Inside a robot's wrist sits a motor whose two plugs can be reached only by hand, through a square hole in the casting. This part closes that hole.

- Hole: 96 by 96 mm, corners rounded 12 mm.
- Round it lies a milled flat, 132 by 132 mm, also with 12 mm corners.
- Four M5 threads, 15 mm deep, at ±55 mm both ways from the hole's middle. The wall is only 13 mm thick, so they open into the motor's room.
- The wrist rolls through every position in abrasive dust, so the joint must be tight all round. There is no pressure and no oil behind it.
- A cloth cover slides over the outside, so nothing sharp may stand out.
- It is removed only when the motor or its cables are changed.
- 120 a year.

The milled flat does most of the work: a plain sheet drawn onto it with liquid gasket is tight without a formed rim. I take 2 mm aluminium 5052. It weighs under 100 g, which is welcome out at the wrist.

At 128 by 128 mm the cover lies 2 mm inside the milled flat on every side, so it never rides up on the casting's rough edge. It overlaps the hole by 16 mm all round, a wide band for the gasket.

The screws stand in that band, 7 mm outside the hole's edge and 9 mm inside the cover's. Four corner screws suffice because only dust has to be held back. As their threads open into the motor's room, the screws go in with thread sealant, or dust could creep in along them. The pattern is square, so the cover fits in any of four positions.

Corners are rounded 12 mm like the flat's. After laser cutting the sheet is tumbled, which takes the edges off for the cloth, and painted.

The model, in CadQuery:

```python
"""Hand hole cover."""

import cadquery as cq

CLEAR = {3: 3.4, 4: 4.5, 5: 5.5, 6: 6.6, 8: 9, 10: 11, 12: 13.5, 16: 17.5, 20: 22}
LID_T = 2


def flat_lid(size, points, thickness):
    """A flat cover on liquid gasket."""
    return (
        cq.Workplane("XY")
        .box(*size, thickness, centered=(True, True, False))
        .edges("|Z")
        .fillet(12)
        .pushPoints(points)
        .circle(CLEAR[5] / 2)
        .cutThruAll()
    )


HAND_COVER = (128, 128)
HAND_POINTS = [(x, z) for x in (-55, 55) for z in (-55, 55)]
thickness = LID_T

result = flat_lid(HAND_COVER, HAND_POINTS, thickness)
```
